- Needed: a seal between a charcoal grill's chimney and the end wall of its firebox, so that smoke leaves only through the chimney.
- Datum: the chimney's axis, which meets the wall squarely.
- Both faces are painted sheet steel, 1.5 mm (wall) and 1.9 mm (chimney flange), and not perfectly flat.
- Smoke opening in both: 85.9 mm diameter.
- Chimney flange: 142 mm wide and 112 mm high, with rounded ends and four corners of 12 mm radius.
- Two M6 bolts, 57 mm to the left and right of the axis, clamp the joint. The joint is laid out for 1.7 mm between the faces.
- Smoke up to about 350 °C; rain outside.
- The buyer fits it by hand. 20,000 a year.

Rubber and paper don't survive 350 °C. Needled glass-fibre felt is good for about 550 °C, and it is soft enough to fill the waviness of two thin painted sheets.

The felt is 2 mm thick when free. In the 1.7 mm gap it is squeezed by 15%. Nothing but the felt itself limits the squeeze, so overtightened bolts would thin it near the holes.

The outline copies the flange, so the buyer can line it up by eye and no edge hangs out to soak up rain. The bore equals the smoke opening and leaves no lip in the flow. The 7 mm bolt holes leave webs of 10.5 mm on both sides, enough for felt to be handled without tearing.

A flat shape with no small details can be cut by a steel-rule die, which is cheap to make and clean enough for felt.

The part in CadQuery (millimetres):

```python
"""Gasket."""

import math

import cadquery as cq

M6_HOLE = 7
FLUE_D = 88.9
FLUE_WALL = 1.5
FLANGE_R, FLANGE_H, FLANGE_BOLT = 71, 112, 57
GASKET_T = 2
SIDES = (-1, 1)

t = GASKET_T

# Where the flats meet the round sides
y = FLANGE_H / 2
x = math.sqrt(FLANGE_R**2 - y**2)

plate = (
    cq.Workplane("XY")
    .moveTo(-x, -y)
    .lineTo(x, -y)
    .threePointArc((FLANGE_R, 0), (x, y))
    .lineTo(-x, y)
    .threePointArc((-FLANGE_R, 0), (-x, -y))
    .close()
    .extrude(t)
    .edges("|Z")
    .fillet(12)
    .faces(">Z")
    .workplane(origin=(0, 0, 0))
    .hole(FLUE_D - 2 * FLUE_WALL)
    .faces(">Z")
    .workplane(origin=(0, 0, 0))
    .pushPoints([(s * FLANGE_BOLT, 0) for s in SIDES])
    .hole(M6_HOLE)
)

result = plate
```
